A steam steriliser's lid is held down by a beam between two posts. This part ties both posts to the chamber's mouth and hangs the vessel on its legs. The origin is the chamber's axis, x to the right, y to the rear.

The mouth ring has a 398 mm neck and, above it, a 410 mm flange that takes the upward pull. The posts stand at (178.9, 178.9) and (-178.9, -178.9). Each has a 55 mm foot, a 24 mm shank and a 5 mm dowel, which lies 20 mm from the post's centre toward the front left. The feet must sit parallel to the mouth's sealing face. Four legs with M8 threads stand at (±130, ±205).

At the water test each post pulls up with 20.5 kN. In misuse the rear post alone holds 6.4 kN that acts upward on the chamber's axis. The cabinet's right wall is at x = 240. It is hot and damp there. Make 600 a year.

Both posts lie on one diagonal, so a square plate with a round hole puts material where they pull and little elsewhere. I laser-cut it from 20 mm 304 plate, 447.8 mm square, which welds to the stainless mouth ring and stands the damp. The 398.4 mm hole lets the neck through, and the ring's flange bears on the top face.

Misuse bends the rear corner hardest. At the foot's inner edge the plate is 182 mm wide, so 6.4 kN × 225 mm on 182 × 20² / 6 = 12,100 mm³ gives about 120 MPa. The section through the post hole is narrower still, 127 - 24.5 = 103 mm. If it takes all the bending, 6.4 kN × 253 mm on 103 × 20² / 6 = 6,870 mm³ gives about 236 MPa, over the 210 MPa at which 304 yields, so this case and the weld have to be tested. If the corner stays bent, the plate must be 25 mm thick, which brings this down to about 150 MPa, with post shanks and leg screws 5 mm longer, and the legs 5 mm shorter to keep the mouth at its height.

The corners have a 45 mm radius centred on the posts, which leaves 10 mm round each 70 mm seat. The seats are milled 0.5 mm deep after welding, because the weld pulls the plate and the posts must stand square to the sealing face. Post holes are 24.5 mm, dowel holes 5 mm, and the four leg holes 9 mm for M8 screws. The dowel and leg holes are under half the plate's thickness, too small to laser-cut cleanly, so they are drilled, and the dowel holes are reamed to 5 H7 to grip the pressed-in dowels.

The part in build123d (millimetres):

```python
"""Header."""

from math import cos, radians, sin, sqrt, tan
from build123d import *

DECK = 735
RIM_NECK = 199
HEADER_TOP, HEADER_T, EAR = DECK - 14, 20, 45
LEGS = [(x, y) for x in (-130, 130) for y in (-205, 205)]
SPAN = 253
SHUT = 225
SEAT_D, POST_Z = 70, HEADER_TOP - 0.5  # the posts' seats are milled parallel to the rim after welding
DOWEL_D, DOWEL_R = 5, 20  # keys each post to the header


def around(r, angle, about=(0, 0)):
    return about[0] + r * cos(radians(angle)), about[1] + r * sin(radians(angle))


POST_SEATS = [around(SPAN, a) for a in (SHUT, SHUT + 180)]
DOWELS = [around(DOWEL_R, SHUT, seat) for seat in POST_SEATS]


def path(points, close=False):
    """Straight lines through (x, y), rounded where a point has a radius as its third number."""
    edges, ends = [], [Vector(*p[:2]) for p in points]
    for i, p in enumerate(points):
        if len(p) == 2:
            edges.append([ends[i]])
            continue
        a, b = ((ends[k % len(ends)] - ends[i]).normalized() for k in (i - 1, i + 1))
        half = radians(a.get_angle(b)) / 2
        edges.append([ends[i] + a * p[2] / tan(half), ends[i] + (a + b).normalized() * p[2] * (1 / sin(half) - 1), ends[i] + b * p[2] / tan(half)])
    lines = [Edge.make_line(a[-1], b[0]) for a, b in zip(edges, edges[1:] + edges[:close])]
    return Wire(lines + [Edge.make_three_point_arc(*e) for e in edges if len(e) == 3])


def shape(points):
    return Face(path(points, True))


def drill(d, depth, places, way=(0, 0, -1), point=False):
    """Holes from each place along the way; a blind one ends flat, or in the drill's point if point is set."""
    hole = Solid.revolve(Plane.XZ * shape([(0, 0), (d / 2, 0), (d / 2, depth), (0, depth + point * d / 2 / tan(radians(59)))]), 360, Axis.Z)
    add([Plane(at, z_dir=way).location * hole for at in places], mode=Mode.SUBTRACT)


side = SPAN * sqrt(2) + 2 * EAR
with BuildPart() as header:
    with BuildSketch():
        RectangleRounded(side, side, EAR)
        Circle(RIM_NECK + 0.2, mode=Mode.SUBTRACT)
    extrude(amount=HEADER_T)
    drill(24.5, HEADER_T, [(*p, HEADER_T) for p in POST_SEATS])
    drill(9, HEADER_T, [(*p, HEADER_T) for p in LEGS])
    drill(DOWEL_D, HEADER_T, [(*p, HEADER_T) for p in DOWELS])
    drill(SEAT_D, HEADER_TOP - POST_Z, [(*p, HEADER_T) for p in POST_SEATS])

result = header.part
```
